Please design the outer side plate of a crawler track unit; we need 10 a year. It supports a guard plate whose underside is 260 mm above the ground, and carries one end of every wheel axle plus the drive gearbox.

Datum: y = 0 at mid-length, z = 0 on the ground.

- Four roller axles, M10 end screws: y ±105 and ±315, z 69.
- Idler axle, M10: y −525, z 120, movable 20 mm either way. Its tensioner's lug sits on the outer face at y −463.
- Gearbox: pilot 110 mm at y 525, z 120; six M6 screws on a 135 mm circle, the first 30 degrees from the y axis.
- Drive cowl, closed against mud: M6 screws at y 130 and 640, z 110 and 220. Its floor passes under the plate at z 41.5, and its rear flange lies on the plate from y 625 on.

The band's outside runs at 120 mm radius round both end axles. The plate carries 1.6 kN of weight and 300 N m of peak drive torque, in wet soil.

The plate is flat and has to be welded to the guard, so I cut it by laser from 6 mm S235, then drill and tap it. It is 1,310 mm long and runs from z 42 to 260.

The gearbox sits in a 110.4 mm bore. At peak torque its six screws share 300 / 0.0675 = 4.4 kN, or 740 N each, which M6 threads in 6 mm of steel carry. The cowl's holes are tapped too, so no nuts are needed behind the band.

Roller screws pass 11 mm holes. The idler's hole is a slot with 40 mm between its end centres, which gives the travel of 20 mm each way.

Mud that gets past the band falls out through two windows of 190 x 80 mm. There is none toward the gearbox, where it would open into the cowl.

Square lower corners would stand about 32 mm outside the band's curve and meet a bank first. At the idler's end, a cut from y −595 to −655 leaves about 12 mm.

At the gearbox end, though, the same cut would start 30 mm ahead of the cowl's rear flange. It would leave a three-cornered gap there, up to 29 mm high, through which the band throws mud into the cowl. So the cut at that end starts at y 630 and ends at y 655, z 100; the corner still stands only about 12 mm outside the band's curve.

The model, in build123d:

```python
"""Track cheek. The outer cheek: welded to the guard, it carries the drive and keeps the wheels while the track is changed."""

from itertools import product as combinations
from math import cos, radians, sin, sqrt
from build123d import *

X = Vector(1, 0, 0)
Z = Vector(0, 0, 1)
BOTH = (-1, 1)
CLEAR = {3: 3.4, 4: 4.5, 5: 5.5, 6: 6.6, 8: 9, 10: 11, 12: 13.5}  # ISO 273 medium
EDGE_BREAK = 0.3  # sheets and plates too long for the tumbler have their cut edges brushed by hand before the coat


def sind(a): return sin(radians(a))


def cosd(a): return cos(radians(a))


def pm(*values): return [s * v for v in values for s in BOTH]


def steps(first, pitch, count): return [first + k * pitch for k in range(count)]


def ring(circle, count, start=0): return [(circle / 2 * cosd(a), circle / 2 * sind(a)) for a in steps(start, 360 / count, count)]


def grid(xs, ys, zs):
    """Every point of a pattern; each argument is one value or several."""
    return [Vector(*p) for p in combinations(*(v if isinstance(v, (list, tuple)) else [v] for v in (xs, ys, zs)))]


LINK_PITCH = 60
SPROCKET_TEETH = 11
TRACK_LINKS = 46
WHEEL_Y = LINK_PITCH * (TRACK_LINKS - SPROCKET_TEETH) / 4
WHEEL_R = 95
AXLE_Z = 120
ROLLER_D = 88
ROLLER_YS = pm(105, 315)
ROLLER_Z = AXLE_Z - WHEEL_R + ROLLER_D / 2
CHEEK_T = 6
CHEEK_BOTTOM = 42
CHEEK_TOP = 260
CHEEK_HALF = 655
CHEEK_WINDOWS = (-260, 0, 260)
TAKE_UP = 20
FINAL_BOLTS = ring(135, 6, 30)
FINAL_PILOT = 110
COWL_SCREWS = ((130, 640), (110, 220))
FROM_BASE = (Align.CENTER, Align.CENTER, Align.MIN)
CUT = Mode.SUBTRACT


def boss(d, length, points, way=Z, mode=Mode.ADD):
    """Cylinders that start at the points and run along way."""
    with Locations(*[Plane(Vector(p), z_dir=way) for p in points]):
        Cylinder(d / 2, length, align=FROM_BASE, mode=mode)


def holes(d, depth, points, way=-Z):
    boss(d, depth, points, way, CUT)


def outline(points, corner=0, mode=Mode.ADD):
    """A closed polygon in the running sketch, its corners rounded; a point's third value is a radius of its own."""
    area = sum(a[0] * b[1] - a[1] * b[0] for a, b in zip(points, [*points[1:], points[0]]))
    shape = Face(Wire.make_polygon([p[:2] for p in (points if area > 0 else points[::-1])]))
    radii = [(*p, corner)[2] for p in points]
    for radius in sorted(set(radii) - {0}):
        shape = shape.fillet_2d(radius, [shape.vertices().sort_by_distance(p[:2])[0] for p, r in zip(points, radii) if r == radius])
    add(shape, mode=mode)


def break_edges(sheet):
    """Chamfers the outline and the windows of a flat or bent sheet, on both its sides."""
    faces = sheet.faces().sort_by(SortBy.AREA)
    sides, chips, rims = list(faces[-2:]), [], {face: set(face.edges()) for face in faces}
    for face in sides:  # the list grows from bend to bend
        for edge in face.edges().filter_by(lambda e: not e.is_closed):
            beyond = next(f for f, edges in rims.items() if edge in edges and f != face)
            up, out = (f.normal_at(edge @ 0) for f in (face, beyond))
            if up.dot(out) < 0.5:
                section = Face.make_rect(EDGE_BREAK * sqrt(2), 2 * EDGE_BREAK, Plane(edge @ 0, x_dir=up + out, z_dir=edge % 0))
                chips.append(sweep(section, edge, mode=Mode.PRIVATE))
            elif beyond not in sides:
                sides.append(beyond)
    add(chips, mode=CUT)


def cheek_plate(windows):
    with BuildSketch(Plane.YZ) as sketch:
        # the cut at the gearbox end is shorter, so that the plate shuts the cowl up to its rear flange
        outline([(-CHEEK_HALF + 60, CHEEK_BOTTOM), (CHEEK_HALF - 25, CHEEK_BOTTOM), (CHEEK_HALF, AXLE_Z - 20), (CHEEK_HALF, CHEEK_TOP), (-CHEEK_HALF, CHEEK_TOP), (-CHEEK_HALF, AXLE_Z - 20)], 5)
        with Locations((-WHEEL_Y, AXLE_Z)):
            SlotCenterToCenter(2 * TAKE_UP, CLEAR[10], mode=CUT)
        with Locations(*[(y, 170) for y in windows]):
            SlotOverall(190, 80, mode=CUT)  # mud falls out here
    extrude(sketch.sketch, CHEEK_T / 2, both=True)
    holes(CLEAR[10], CHEEK_T, grid(CHEEK_T / 2, ROLLER_YS, ROLLER_Z), -X)


broken = True

with BuildPart() as cheek:
    cheek_plate(CHEEK_WINDOWS[:-1])
    holes(FINAL_PILOT + 0.4, CHEEK_T, [(CHEEK_T / 2, WHEEL_Y, AXLE_Z)], -X)
    holes(6, CHEEK_T, [(CHEEK_T / 2, WHEEL_Y + a, AXLE_Z + b) for a, b in FINAL_BOLTS] + grid(CHEEK_T / 2, *COWL_SCREWS), -X)
    if broken:
        break_edges(cheek)

result = cheek.part
```
